Design the cover for a drone's electronics bay. It keeps off rain and carries two antennas.

Datum: centre of the bay's top face, nose toward −y. The bay's outline is an octagon, 222 mm over the sides, 196 nose to tail, with diagonal flats 96 from the centre and 6 mm corners. M3 threads lie on the diagonals at radius 91. Outside the wall a block stands on each diagonal from radius 98.5 outward, and on the nose lies a panel 1.5 mm thick, its top edge 4 mm below the face. Leads arch up to 11 mm above the face.

On top, a mast with a 20 mm foot stands at (0, 30), held by an M6 stud and two 2 mm pins at radius 7.7, at 90 and 225 degrees. A stub antenna with an M6 stud stands at (17, 30). The mast's 3 mm lead enters at (35, 19), and its plug needs an 11 mm hole, which a split rubber grommet for a 2 mm wall then closes round the lead. 60 a year.

Sixty a year does not pay for a mould, so I have it laser-sintered in PA12, 2 mm thick on top and about 2.5 mm on the slopes.

The crown is 17 mm high, which leaves 15 mm inside for the leads, and it slopes from the rim to a flat of 104 x 100 mm so that water runs off. A skirt 1.6 mm thick hangs 3.5 mm past the seam with a gap of 0.3 mm. It locates the lid and sheds rain, and on the diagonals it ends at radius 97.9, just clear of the blocks. At the nose it stops 0.5 mm above the panel.

Under each screw a solid column reaches down to the bay, so tightening doesn't bend the crown. The heads are sunk, with 2.5 mm of nylon beneath them. Around both antenna studs the top is thickened to 4 mm, which also gives the mast's pins depth. Their holes are drilled to size in a jig, since they set the compass's heading.

The part in CadQuery (millimetres):

```python
"""Lid."""

import math
import cadquery as cq

CLEAR = {2: 2.2, 3: 3.4, 4: 4.5, 6: 6.6}
HUB_NOSE = 98
HUB_SIDE = 111
HUB_DIAG = 96
HUB_CORNER = 6
LID_ROWS = [(3, HUB_SIDE, HUB_NOSE, HUB_DIAG, HUB_CORNER), (11.5, 80, 73, 71, 18), (17, 52, 50, 49, 30)]  # height, side, nose, diagonal, corner
LID_H, LID_WALL, LID_SCREW_R, LID_SEAT = LID_ROWS[-1][0], 2, 91, 2.5
SKIRT_T, SKIRT_GAP, SKIRT_DEEP = 1.6, 0.3, 3.5
MAST_AT, STUB_AT, GPS_LEAD_AT = (0, 30), (17, 30), (35, 19)
MAST_PAD_T = 4
MAST_PIN = (2, 6)
MAST_PIN_R = 7.7
MAST_PIN_ANGLES = (90, 225)
GPS_LEAD_HOLE = 11


def polar(r, angle):
    return r * math.cos(math.radians(angle)), r * math.sin(math.radians(angle))


def belt(plane, wheel, other):
    """The outline of a belt round two circles (x, y, r), the second one straight along +x from the first."""
    (x0, y0, r0), (x1, y1, r1) = wheel, other
    turn = math.degrees(math.acos((r0 - r1) / (x1 - x0)))
    (dx0, dy0), (dx1, dy1) = polar(r0, turn), polar(r1, turn)
    return (
        plane.moveTo(x0 + dx0, y0 - dy0)
        .lineTo(x1 + dx1, y1 - dy1)
        .threePointArc((x1 + r1, y1), (x1 + dx1, y1 + dy1))
        .lineTo(x0 + dx0, y0 + dy0)
        .threePointArc((x0 - r0, y0), (x0 + dx0, y0 - dy0))
        .close()
    )


def octagon(side, nose, diagonal, corner, z=0):
    """The bay's plan: flats at the sides, at nose and rear, and on the diagonals."""
    reach = diagonal * math.sqrt(2)
    half = [(reach - nose, -nose), (side, side - reach), (side, reach - side), (reach - nose, nose)]
    points = [cq.Vector(x, y) for x, y in half + [(-x, y) for x, y in half[::-1]]]
    setback = corner * math.tan(math.radians(22.5))
    inset = corner / math.cos(math.radians(22.5)) - corner
    path = cq.Workplane("XY", origin=(0, 0, z))
    for k, p in enumerate(points):
        a = (points[k - 1] - p).normalized()
        b = (points[(k + 1) % len(points)] - p).normalized()
        first, middle, last = p + a * setback, p + (a + b).normalized() * inset, p + b * setback
        path = path.lineTo(first.x, first.y) if k else path.moveTo(first.x, first.y)
        path = path.threePointArc((middle.x, middle.y), (last.x, last.y))
    return path.close()


MAST_PINS = [polar(MAST_PIN_R, a) for a in MAST_PIN_ANGLES]


def crown(wall):
    rows = [octagon(side - wall, nose - wall, diagonal - wall, corner - wall, z - wall).val() for z, side, nose, diagonal, corner in LID_ROWS]
    return cq.Workplane(obj=cq.Solid.makeLoft(rows))


def plan(grow, z=0):
    return octagon(HUB_SIDE + grow, HUB_NOSE + grow, HUB_DIAG + grow, HUB_CORNER + grow, z)


rim = LID_ROWS[0][0]
screw_posts = cq.Workplane("XY").polarArray(LID_SCREW_R + 2, 45, 360, 4).rect(14, 10).extrude(LID_H)
room = plan(-LID_WALL).extrude(rim - LID_WALL).union(crown(LID_WALL)).cut(screw_posts)

# The skirt locates the lid and sheds rain past the seam
lid = (
    plan(SKIRT_GAP + SKIRT_T, rim)
    .extrude(-(rim + SKIRT_DEEP))
    .faces(">Z")
    .edges()
    .chamfer(SKIRT_T)
    .cut(plan(SKIRT_GAP).extrude(-SKIRT_DEEP))
    .union(crown(0))
    .cut(room)
)

# A pad under the mast and the stub antenna
pad = belt(cq.Workplane("XY", origin=(0, 0, LID_H - MAST_PAD_T)), (*MAST_AT, 17), (*STUB_AT, 9))
lid = lid.union(pad.extrude(MAST_PAD_T - LID_WALL / 2))

lid = (
    lid.copyWorkplane(cq.Workplane("XY", origin=(0, 0, LID_H)))
    .polarArray(LID_SCREW_R, 45, 360, 4)
    .cboreHole(CLEAR[3], 6.6, LID_H - LID_SEAT, LID_H)
    .pushPoints([MAST_AT, STUB_AT])
    .hole(CLEAR[6], MAST_PAD_T)
    .pushPoints([(MAST_AT[0] + x, MAST_AT[1] + y) for x, y in MAST_PINS])
    .hole(MAST_PIN[0], MAST_PAD_T)
    .pushPoints([GPS_LEAD_AT])
    .hole(GPS_LEAD_HOLE, LID_WALL + 1)
)

result = lid
```
